- Hangs below a cart's deck near each corner and holds the top edges of the sheet skirts and a side lamp.
- Datum: the face of the lifting pocket next to it, and the deck's underside. Distances run toward the corner, then down.
- Side skirt: one M12 bolt at 200.2 / 25.5 mm. Corner cover: one at 245.2 / 30.5. Both sheets are 3 mm and the bolts 16 mm long.
- The cover starts to curve at 260.2 mm.
- Lamp: centre at 104.2 / 63.5, M4 screws 42 mm to each side, and a 20 mm cable tube through its middle. The skirt's window round the lamp is 108 x 62 mm.
- Load: under 10 kg of sheet, plus knocks.
- The works needs 240 a year.

Weight hardly matters here; threads and cover do. Plate of 12.7 mm gives the M12 bolts a full diameter of thread, since 13 mm of each bolt is left after the sheet. The skirts then come off from outside with no nuts behind.

The rail fills the length from the lifting pocket to the point where the cover begins to curve, 260.2 mm, so the sheet lies flat on it all the way. It is 100.5 mm deep. That takes its lower edge 6 mm past the lamp's window, so the window is closed from behind and the lamp seats on solid plate.

A 21 mm hole takes the cable tube, with half a millimetre all round so that it slips through.

The piece is S355, laser-cut. Its M12 and M4 holes are drilled and tapped through a jig after the frame is welded, so weld shrinkage doesn't shift them. Turned over, the same plate serves the opposite corner.

The model, in build123d:

```python
"""Corner rail. x runs from the cart's middle toward the corner, y up from the floor; the brief's datum lies at x = 919.76, y = 540.47."""

from build123d import *

POCKET_T = 4.76
DECK_T = 9.53
PLATE = 12.7
DECK_H = 550
UNDER = DECK_H - DECK_T
COVER_SIDE_BOLT = (1165, 510)
SIDE_BOLT = (1120, 515)
POCKET_Y = 795
POCKET_W = 240
POCKET_LOW = 435
LAMP_Y, LAMP_Z, LAMP_SCREW = 1024, 477, 42
CORNER_RAIL_END = 1180
CONDUIT_D = 20
CUT = Mode.SUBTRACT


def field(x0, x1, y0, y1, r=0, mode=Mode.ADD):
    with Locations(((x0 + x1) / 2, (y0 + y1) / 2)):
        RectangleRounded(x1 - x0, y1 - y0, r, mode=mode) if r else Rectangle(x1 - x0, y1 - y0, mode=mode)


def holes(d, *places):
    with Locations(*places):
        Circle(d / 2, mode=CUT)


with BuildPart() as rail:
    with BuildSketch():
        field(POCKET_Y + POCKET_W / 2 + POCKET_T, CORNER_RAIL_END, POCKET_LOW + 5, UNDER)
        holes(12, SIDE_BOLT, COVER_SIDE_BOLT)
        holes(CONDUIT_D + 1, (LAMP_Y, LAMP_Z))
        holes(4, (LAMP_Y - LAMP_SCREW, LAMP_Z), (LAMP_Y + LAMP_SCREW, LAMP_Z))
    extrude(amount=PLATE)

result = rail.part
```
